- Cap of a three-sided UV-C lamp tower; it lifts off so that a filter can be washed.
- Datum: tower axis and the uprights' top ends, in mm.
- Uprights: three at 120°, outer faces 181 out. Openings between them, faces 149 out, each closed by a half ring of 119.3 outer radius.
- Three stays are bonded inside it: flat faces 24 wide, from 58 to 93 out toward the uprights, 134.9 high.
- Inside: fan filter and sensors up to 116 high. An ioniser 62 behind the axis has two brushes at x = ±14, 5 thick up to 129, with tips to 137 that must stand in the outgoing air.
- Fan air leaves through this part.
- Inside lit by 254 nm for 9,000 hours; outside wiped.
- 300 a year.

A hollow cap of this size at 300 a year is vacuum formed, from ABS with a 3 mm wall. Bare ABS would chalk under the tubes, so the inside is nickel plated and the outside painted.

Three shoulders carry the uprights' faces over in quarter ellipses to a flat top 123 mm up. Inside that leaves 120 mm: 0.7 mm over the half rings, but too little for the brushes at 129 mm. A round crown therefore rises to 138 mm, with 6° of draft, and its inside at 135 mm meets the stays.

Seven 8 mm vents, 14 mm apart, lie in a row over the ioniser, and its two tips stand in two of them. Together they open only 352 mm², so the air flow has to be measured. The lower edge stops 0.4 mm above the uprights.

The ioniser's tips carry several kilovolts. Nickel at the vents' edges would come within 4 mm of them, where it would catch most of their ions or draw sparks. So the plating leaves out an oblong of 100 x 60 mm, centred on the row of vents, and keeps 30 mm from each tip; the stays stand 38 mm off. This field, the vents' edges and the outside are masked for the plating, and then painted alike. The plate under the fan shades the field from the tubes.

CAD program (FreeCAD, mm):

```python
"""Top arch. Nickel plating on its inside keeps the tubes' light off the plastic.
A field of 100 x 60 round the vents is masked and painted instead, to keep metal 30 from the ioniser's tips."""

import math
import FreeCAD as App
import Part
from FreeCAD import Vector

ORIGIN = Vector(0, 0, 0)
UP = Vector(0, 0, 1)
SEAM = 0.4
WALL = 3
FACE = 149
UPRIGHT = 181
TOWER_Z = 500
ARCH_TOP = 1765
HEIGHT = 1780
ARCH_R = (2 * UPRIGHT - FACE) / math.sqrt(3)
UPRIGHT_L = round(ARCH_TOP - TOWER_Z - 2 * ARCH_R)
LOW_SEAM = TOWER_Z + ARCH_R
HIGH_SEAM = LOW_SEAM + UPRIGHT_L
CROWN_R = 110
CROWN_EDGE = 8
CROWN_BLEND = 6
CROWN_DRAFT = 6
VENT_Y, VENT_D, VENT_PITCH, VENTS = 62, 8, 14, 7  # in the crown, over the ioniser
UPRIGHTS = [-90 + 120 * k for k in range(3)]  # x runs outward; the first is the front


def hexagon(face, corner):
    """The tower's plan: three sides toward the openings and three toward the uprights."""
    half = (face - corner / 2) / math.sin(math.radians(60))
    points = [App.Rotation(UP, side).multVec(Vector(corner, y, 0)) for side in UPRIGHTS for y in (-half, half)]
    return Part.Face(Part.makePolygon(points + points[:1]))


def vault(inset):
    """Three shoulders that carry the uprights over to a flat triangle, from z = -15 under the seam."""
    top = ARCH_R - inset
    foot = UPRIGHT - inset
    ellipse = Part.Ellipse(Vector(FACE / 2, 0, top), Vector(foot, 0, 0), Vector(FACE / 2, 0, 0))
    arc = Part.ArcOfEllipse(ellipse, 0, math.pi / 2)
    outline = Part.makePolygon([
        Vector(foot, 0, 0),
        Vector(foot + 1, 0, -20),
        Vector(300, 0, -20),
        Vector(300, 0, 150),
        Vector(FACE / 2, 0, 150),
        Vector(FACE / 2, 0, top),
    ])
    profile = Part.Face(Part.Wire([arc.toShape()] + outline.Edges))
    outside = profile.extrude(Vector(0, 300, 0)).fuse(profile.extrude(Vector(0, -300, 0)))

    body = Part.makeCylinder(260, top + 15, Vector(0, 0, -15)).rotated(ORIGIN, UP, 90)
    for side in UPRIGHTS:
        body = body.cut(outside.rotated(ORIGIN, UP, side))
    return body


def crown(inset):
    top = HEIGHT - HIGH_SEAM - inset
    radius = CROWN_R - inset + inset * math.tan(math.radians(CROWN_DRAFT))
    cone = Part.makeCone(radius + 45 * math.tan(math.radians(CROWN_DRAFT)), radius, 45, Vector(0, 0, top - 45))
    rim = [edge for edge in cone.Edges if edge.CenterOfMass.z > top - 1]
    return cone.makeFillet(CROWN_EDGE - inset, rim)


def crowned_vault(inset):
    body = vault(inset).fuse(crown(inset))
    foot = [
        edge
        for face in body.Faces if isinstance(face.Surface, Part.Cone)
        for edge in face.Edges if all(vertex.Z < ARCH_R - inset + 0.1 for vertex in edge.Vertexes)
    ]
    return body.makeFillet(CROWN_BLEND + inset, foot)


def vents():
    return [((k - (VENTS - 1) / 2) * VENT_PITCH, VENT_Y) for k in range(VENTS)]


plan = hexagon(FACE, UPRIGHT + 5)
plan.translate(Vector(0, 0, SEAM))
part = crowned_vault(0).common(plan.extrude(Vector(0, 0, 150)))
part = part.cut(crowned_vault(WALL))
for x, y in vents():
    part = part.cut(Part.makeCylinder(VENT_D / 2, 150, Vector(x, y, 0)))

result = part
Part.show(result)
```
